Four of these bodies in each station hold the probes that close on a steel tube; 80 a year are needed. Distances are from the body's front face.

- Probe: M12 × 1, 37 mm long, its nose 3.5 mm in front of the face. A 17 mm lock nut and the lead need room behind it.
- Purge air enters from an M5 elbow at the side and must flow forward round the probe.
- The probe's lead ends in an M8 × 1 panel connector in the same side.
- Front shoe: 17.9 mm spigot, 2 mm long. Rear cap: 25.9 mm spigot, 2 mm long. Each has two M3 screws at 12, 12 and −12, −12 mm from the axis.
- Slide plate: flat, 21.5 mm from the axis, with M4 screws at 6 and 22 mm and a 4 mm dowel at 14 mm.
- Neighbouring heads allow 62 mm across.
- The tube can knock it with 200 N along its axis. Scale and damp air are present.

The body is a turned brass cylinder, 48 mm across and 44 mm long. Brass takes the many small threads cleanly and won't rust in purge air. It is heavy, about 0.52 kg, where aluminium would be near a third of that.

Inside are two rooms with the probe's thread between them. The front room, 18 mm across and 17 mm deep, leaves 3 mm round the probe for air. The rear one, 26 mm across, holds the lock nut and the bent lead. The 10 mm of M12 thread between them separates air from wiring.

A milled flat seats the body on its plate. The dowel takes the 200 N knock: on 12.6 mm² that is 16 MPa. A second flat, 22 mm from the axis, gives the M5 port at 9 mm and the M8 connector at 37.5 mm a square face.

The model, in build123d:

```python
"""Head."""

from build123d import *

G18, G14 = 9.73, 13.16  # pipe threads G1/8 and G1/4, major diameter
CORE = {3: 2.5, 4: 3.3, 5: 4.2, 6: 5, 8: 6.8, 10: 8.5, 20: 17.5, G18: 8.8, G14: 11.8}
SLIP = 0.05
EDGE = 0.5  # lead-in and broken edge of turned pieces
HEAD_D, HEAD_L, HEAD_FLAT, HEAD_SIDE = 48, 44, 21.5, 22
AIR_ROOM, LEAD_ROOM = (18, 17), (26, 17)  # across, deep
HEAD_AIR, HEAD_PLUG = 9, 37.5  # ports, from the body's front
HEAD_SCREWS, HEAD_DOWELS = (6, 22), (14,)
HEAD_TAPPED = (8, 9.5)  # thread, drill
PROBE_D = 12
PLUG_THREAD = 8
LID_SCREWS = [(-12, -12), (12, 12)]
M3_TAPPED = (7, 8.5)
DOWEL = 4
DOWEL_HOLE = (6, 7)
UP = (0, 0, 1)
DOWN = (0, 0, -1)
FRONT = (0, -1, 0)
RIGHT = (1, 0, 0)
HIGH = (Align.CENTER, Align.CENTER, Align.MAX)


def at(point, z=UP, x=None):
    """A place at the point, with its z (and x) pointing that way."""
    return Location(Plane(point, x_dir=x, z_dir=z))


def block(x, y, z, mode=Mode.ADD):
    """A box between two values on each axis."""
    with Locations((sum(x) / 2, sum(y) / 2, sum(z) / 2)):
        Box(abs(x[1] - x[0]), abs(y[1] - y[0]), abs(z[1] - z[0]), mode=mode)


def both(size):
    return -size / 2, size / 2


def bore(d, depth):
    Cylinder(d / 2, depth, align=HIGH, mode=Mode.SUBTRACT)


def tapped(d, thread, drilled):
    bore(d, thread)
    bore(CORE[d], drilled)


def outside(d, low, high, first=EDGE, last=EDGE):
    """Radius and height along a turned diameter, with its ends chamfered."""
    return [(d / 2 - first, low), *[(d / 2, low + first)] * bool(first), *[(d / 2, high - last)] * bool(last), (d / 2 - last, high)]


def inside(d, low, high, first=EDGE, last=EDGE):
    return [(d - r, z) for r, z in outside(d, low, high, first, last)]


def turned(outer, inner=None):
    """Revolves the section between an outer and an inner profile, both listed upward."""
    inner = inner or [(0, outer[0][1]), (0, outer[-1][1])]
    with BuildSketch(Plane.XZ) as section:
        Polygon(*outer, *inner[::-1], align=None)
    revolve(section.sketch, Axis.Z)


def seat(flat, size, screws, depths, dowels):
    """The flat on which a round body sits, at +x, with its screws and dowels."""
    block((flat, size), both(size), both(4 * size), Mode.SUBTRACT)
    with Locations(*[at((flat, 0, z), RIGHT) for z in screws]):
        tapped(4, *depths)
    with Locations(*[at((flat, 0, z), RIGHT) for z in dowels]):
        bore(DOWEL + SLIP, DOWEL_HOLE[0])
        bore(DOWEL - 0.2, DOWEL_HOLE[1])


HEAD_OUTSIDE = outside(HEAD_D, 0, HEAD_L)
HEAD_AIR_ROOM, HEAD_LEAD_ROOM = inside(AIR_ROOM[0], 0, AIR_ROOM[1], last=0), inside(LEAD_ROOM[0], HEAD_L - LEAD_ROOM[1], HEAD_L, 0)

with BuildPart() as part:
    turned(HEAD_OUTSIDE, HEAD_AIR_ROOM + inside(PROBE_D, AIR_ROOM[1], HEAD_L - LEAD_ROOM[1], 0, 0) + HEAD_LEAD_ROOM)
    seat(HEAD_FLAT, HEAD_D, HEAD_SCREWS, HEAD_TAPPED, HEAD_DOWELS)
    block(both(HEAD_D), (-HEAD_D, -HEAD_SIDE), (0, HEAD_L), Mode.SUBTRACT)
    with Locations(at((0, -HEAD_SIDE, HEAD_AIR), FRONT)):
        tapped(5, HEAD_TAPPED[0], HEAD_SIDE)
    with Locations(at((0, -HEAD_SIDE, HEAD_PLUG), FRONT)):
        bore(PLUG_THREAD, HEAD_SIDE)
    with Locations(*[at((x, y, z), way) for x, y in LID_SCREWS for z, way in ((0, DOWN), (HEAD_L, UP))]):
        tapped(3, *M3_TAPPED)

result = part.part
```
